Design the tube that holds a lantern's flat wick, 16 × 2 mm, upright in the burner. The datum is the top of the burner's floor, at the wick's centre.

- The floor is 0.3 mm thick. Its opening is 16.5 × 2.2 mm, widened to 3 mm over the middle 8.2 mm. The tube is fixed here, with access from below.
- The burner's top plate, 24.9 mm up, has a 17.3 × 3 mm opening.
- The winding shaft runs along the wick's width, 5.7 mm up and 5 mm from the wick's centre. Its three toothed wheels, 5 mm in radius and 0.6 mm thick, sit at −4.5, 0 and 4.5 mm and must reach the wick. In assembly the shaft comes in from the side 4.8 mm higher, then drops. The tube must also keep it from sliding endwise.
- For lighting, the flame cone's rim is raised to 38 mm, and a match must reach the wick below it.

About 200 °C; 200,000 a year.

The wick needs a smooth passage with little room, so the inside is 16.5 × 2.2 mm. I fold the tube from 0.3 mm DC01 sheet round a mandrel and nickel it against the heat. Outside it is 17.1 × 2.8 mm, 0.1 mm a side less than the top plate's opening, which steadies it.

Three slots, 1.2 mm wide, let the wheels through. They leave each wheel 0.3 mm a side, and so hold the shaft endwise. In the tube's wall the wheels take up heights from 2.2 to 9.2 mm, and 7 to 14 mm while the shaft is being put in. The slots therefore run from 1.7 to 14.7 mm. The butt seam is on the opposite face, clear of them.

The tube is 33 mm long. Its mouth stands 8 mm above the top plate and 5 mm below the raised cone, where a match can reach. At the foot, two tabs 8 mm wide pass through the floor and are spread under it.

The part in FreeCAD (millimetres):

```python
"""Wick tube."""

import math

import FreeCAD as App
import Part
from FreeCAD import Vector

sheet = 0.3
play = 0.1  # a side, over the wick's thickness; also the seam's whole gap
slip = 0.25  # a side, over the wick's width
wick_w, wick_t = 16, 2
wick_tube_l = 33
wick_way = (wick_w + 2 * slip, wick_t + 2 * play)
wick_tube_w, wick_tube_t = (size + 2 * sheet for size in wick_way)
wick_tab_w = 8  # the tube stands on the burner's floor, and its tabs are clinched under it
wick_tab_top, wick_tab_end = 1, 4
wick_tab_r = sheet / 2  # inside the bend
wheel_xs = (-4.5, 0, 4.5)
wheel_slot, wheel_slot_z = (13, 1.2), 8.2  # the wheels run in these and hold the shaft endwise

face_y, back_y = wick_tube_t / 2, wick_way[1] / 2
bend_y, bend_z = face_y + wick_tab_r, wick_tab_r - sheet  # centre of the bend

X, Y, Z = Vector(1, 0, 0), Vector(0, 1, 0), Vector(0, 0, 1)


def slot_face(length, width, along, across, centre=Vector(0, 0, 0)):
    """Round-ended slot, its length measured over the ends."""
    r = width / 2
    start = centre - along * (length / 2 - r)
    end = centre + along * (length / 2 - r)
    side = across * r
    return Part.Face(Part.Wire([
        Part.LineSegment(start - side, end - side).toShape(),
        Part.Arc(end - side, end + along * r, end + side).toShape(),
        Part.LineSegment(end + side, start + side).toShape(),
        Part.Arc(start + side, start - along * r, start - side).toShape(),
    ]))


def tab_point(y, z):
    return Vector(-wick_tab_w / 2, y, z)


def bend(start, end, r):
    """Quarter bend of radius r about the centre of the bend."""
    d = r * math.sqrt(0.5)
    return Part.Arc(start, tab_point(bend_y - d, bend_z - d), end).toShape()


face_top = tab_point(face_y, wick_tab_top)
face_bend = tab_point(face_y, bend_z)
upper_bend = tab_point(bend_y, -sheet)
upper_end = tab_point(wick_tab_end, -sheet)
lower_end = tab_point(wick_tab_end, -2 * sheet)
lower_bend = tab_point(bend_y, -2 * sheet)
back_bend = tab_point(back_y, bend_z)
back_top = tab_point(back_y, wick_tab_top)

tab = Part.Face(Part.Wire([
    Part.LineSegment(face_top, face_bend).toShape(),
    bend(face_bend, upper_bend, wick_tab_r),
    Part.LineSegment(upper_bend, upper_end).toShape(),
    Part.LineSegment(upper_end, lower_end).toShape(),
    Part.LineSegment(lower_end, lower_bend).toShape(),
    bend(lower_bend, back_bend, wick_tab_r + sheet),
    Part.LineSegment(back_bend, back_top).toShape(),
    Part.LineSegment(back_top, face_top).toShape(),
])).extrude(X * wick_tab_w)

seam = Part.makeBox(play, wick_w, 3 * wick_tube_l, Vector(-play / 2, 0, -1.5 * wick_tube_l))

wheel_slots = [
    slot_face(*wheel_slot, Z, X, Vector(x, 0, wheel_slot_z)).extrude(Y * -wick_t)
    for x in wheel_xs
]

tube = slot_face(wick_tube_w, wick_tube_t, X, Y).extrude(Z * wick_tube_l)
tube = tube.cut(slot_face(*wick_way, X, Y).extrude(Z * wick_tube_l))

result = (
    tube.multiFuse([tab, tab.mirror(Vector(0, 0, 0), Y)])
    .removeSplitter()
    .cut([seam] + wheel_slots)
    .removeSplitter()
)
Part.show(result)
```
